This is the insulating body of a two-pole, 100 V socket that hangs behind a rack panel. Stations run back from its front face; 50,000 are needed a year.

- Plug: round-nosed 2.4 mm pins, 11.5 long, 6.1 apart, up to 0.4 off line, in a 9.8 deep shroud cut to suit the body. Reversed, it must not reach the contacts.
- Contacts, entering from the rear one way only: sockets 3.9 in diameter from station 2.5; collars 5.4 in diameter from 12 to 14, with flats 2.05 from the axis above, below and inward.
- Retainer, ending at 16: plate 14 x 4.35 x 1.2, corners 0.4, its rim fusing 0.1 outward over the last 0.8; two spigots, 5.9 x 4.15, 7.85 apart, on the collars.
- Panel: cut-out 16 x 10, with 1.2 left round the body for the shroud; shoulder screws 3.2 x 6.35, 22 apart.
- 2.5 creepage between poles; UL 94 V-0; wires soldered in place.

Soldering heat and the V-0 class point to PPS-GF40, and the volume to moulding. The mould parts at the pins' axes and has a slide at each end.

The pins may be 0.4 mm off, so the body floats: 4.2 mm ear holes give 0.5 mm each way round the screws. It can hang that far off centre, so the funnels open to 4.2 mm and gather 0.9. The nose is 10 mm long to clear the shroud, and two corners bevelled by 1.5 mm key it. A reversed plug's pins stop 1.7 mm inside, 0.8 short of the sockets.

At the rear, each collar drops into a 6 x 4.25 mm cell whose near walls admit only its flats. The 1.85 mm web between the cells stands 0.7 mm past the collars, for 3.2 mm of creepage. A height of 6 mm leaves 0.8 mm of wall over the retainer's pocket, and 0.7 where the two fuse. Flutes core out the thick place between the poles, and the rear openings have 0.5° of draft.

The part in FreeCAD (millimetres):

```python
"""Housing."""

from math import cos, radians, sin, tan

import FreeCAD as App
import Part
from FreeCAD import Vector

PIN_D = 2.4
PITCH = 6.1
POLES = (-PITCH / 2, PITCH / 2)  # place of each contact
HEIGHT = 6
LENGTH = 16
NOSE_L = 10
NOSE_W = PITCH + HEIGHT
KEY = 1.5  # two bevelled corners keep the poles from being swapped
FLUTE_R = 1.2  # cores out the thick place between the poles
FLANGE_W, SCREW_SPAN = 29, 22
SHOULDER_D, FLOAT = 3.2, 0.5  # it floats each way, unclamped, on the host's 1/8 x 1/4 inch shoulder screws
FRONT_WALL = 2.4  # keeps a finger from the sockets
ENTRY_D, FUNNEL_D = PIN_D + 0.2, 4.2  # gathers 0.9: 0.4 from the host's rails and 0.5 of hanging off centre
CAVITY_D, CAVITY_R = 4, 0.3  # at the front wall
POCKET_W, POCKET_H, POCKET_R = 14, 4.35, 0.4  # for the retainer, at the rear face
CELL_W, CELL_H = 6, 4.25  # for each collar
WEB_T, WEB_X = 1.85, 14.7  # parts the cells and reaches into the retainer, for over 3 of creepage
DRAFT = 0.5
COLLAR_X = 12
BEAD, BEAD_L = 0.2, 0.8  # moulded round the plate, a side; it melts into the pocket's wall, an ultrasonic shear joint
SEAM = BEAD / 2  # bead and wall melt alike, so they fuse this far outside the pocket

X_AXIS = Vector(1, 0, 0)


def drafted_section(width):
    """Corners of the housing's section, which is widest at the parting line, half way up."""
    narrow = width / 2 - HEIGHT / 2 * tan(radians(DRAFT))
    side = [(narrow, -HEIGHT / 2), (width / 2, 0), (narrow, HEIGHT / 2)]
    return side + [(-y, -z) for y, z in side]


def section_prism(width, start_x, end_x):
    """The housing's section, extruded from start_x to end_x."""
    points = [Vector(start_x, y, z) for y, z in drafted_section(width)]
    face = Part.Face(Part.makePolygon(points + points[:1]))
    return face.extrude(Vector(end_x - start_x, 0, 0))


def rounded_rect(width, height, radius, x, y=0):
    """A rectangle with rounded corners."""
    arcs = []
    for side_y, side_z, start in ((1, 1, 0), (-1, 1, 90), (-1, -1, 180), (1, -1, 270)):
        centre = Vector(x, y + side_y * (width / 2 - radius), side_z * (height / 2 - radius))
        angles = [radians(start + turn) for turn in (0, 45, 90)]
        arcs.append(Part.Arc(*[centre + Vector(0, radius * cos(a), radius * sin(a)) for a in angles]))
    edges = []
    for arc, following in zip(arcs, arcs[1:] + arcs[:1]):
        edges.append(arc.toShape())
        edges.append(Part.LineSegment(arc.EndPoint, following.StartPoint).toShape())
    return Part.Wire(edges)


def drafted_room(width, height, start_x, end_x, y=0):
    """A room with rounded corners that narrows by the draft from start_x to end_x."""
    inset = abs(end_x - start_x) * tan(radians(DRAFT))
    mouth = rounded_rect(width, height, POCKET_R, start_x, y)
    floor = rounded_rect(width - 2 * inset, height - 2 * inset, POCKET_R - inset, end_x, y)
    return Part.makeLoft([mouth, floor], True, True)


def pocket(step_x, floor_x):
    """The room of the retainer's plate, down to step_x, and from there a cell for each pole, down to floor_x."""
    room = drafted_room(POCKET_W, POCKET_H, LENGTH, step_x)
    for y in (-(CELL_W + WEB_T) / 2, (CELL_W + WEB_T) / 2):
        room = room.fuse(drafted_room(CELL_W, CELL_H, step_x, floor_x, y))
    return room


def bead(height):
    """The ring round the rear edge of the retainer's plate, standing out by height."""
    outer = Part.Face(
        rounded_rect(POCKET_W + 2 * height, POCKET_H + 2 * height, POCKET_R + height, LENGTH)
    ).extrude(Vector(-BEAD_L, 0, 0))
    inner = Part.Face(
        rounded_rect(POCKET_W - 2 * height, POCKET_H - 2 * height, POCKET_R - height, LENGTH)
    ).extrude(Vector(-BEAD_L, 0, 0))
    return outer.cut(inner)


def cavities():
    """Both contact cavities, each with the funnel that gathers its pin, and the pocket behind them."""
    rear_r = CAVITY_D / 2 + (COLLAR_X - FRONT_WALL) * tan(radians(DRAFT))
    funnel_l = (FUNNEL_D - ENTRY_D) / 2
    room = pocket(WEB_X, COLLAR_X)
    for y in POLES:
        funnel = Part.makeCone(FUNNEL_D / 2, ENTRY_D / 2, funnel_l, Vector(0, y, 0), X_AXIS)
        entry = Part.makeCylinder(ENTRY_D / 2, FRONT_WALL - funnel_l, Vector(funnel_l, y, 0), X_AXIS)
        cavity = Part.makeCone(
            CAVITY_D / 2, rear_r, COLLAR_X - FRONT_WALL, Vector(FRONT_WALL, y, 0), X_AXIS
        )
        front_edge = min(cavity.Edges, key=lambda e: e.CenterOfMass.x)
        cavity = cavity.makeFillet(CAVITY_R, [front_edge])
        room = room.multiFuse([funnel, entry, cavity])
    return room


def float_holes():
    """The holes through both ears."""
    depth = LENGTH - NOSE_L
    front_r = SHOULDER_D / 2 + FLOAT
    rear_r = front_r + depth * tan(radians(DRAFT))
    return [
        Part.makeCone(front_r, rear_r, depth, Vector(NOSE_L, y, 0), X_AXIS)
        for y in (-SCREW_SPAN / 2, SCREW_SPAN / 2)
    ]


# Nose
flutes = [
    Part.makeCylinder(FLUTE_R, NOSE_L, Vector(0, 0, z), X_AXIS)
    for z in (-HEIGHT / 2, HEIGHT / 2)
]
nose = section_prism(NOSE_W, 0, NOSE_L)
key_edges = [
    e
    for e in nose.Edges
    if abs(e.CenterOfMass.x - NOSE_L / 2) < 1e-6
    and e.CenterOfMass.y > 0
    and abs(e.CenterOfMass.z) > HEIGHT / 4
]
nose = nose.makeChamfer(KEY, key_edges).cut(flutes)

# Flange with its two ears
flange = section_prism(FLANGE_W, NOSE_L, LENGTH)

result = nose.fuse(flange).removeSplitter()
result = result.cut(cavities()).cut(bead(SEAM)).cut(float_holes()).removeSplitter()
Part.show(result)
```
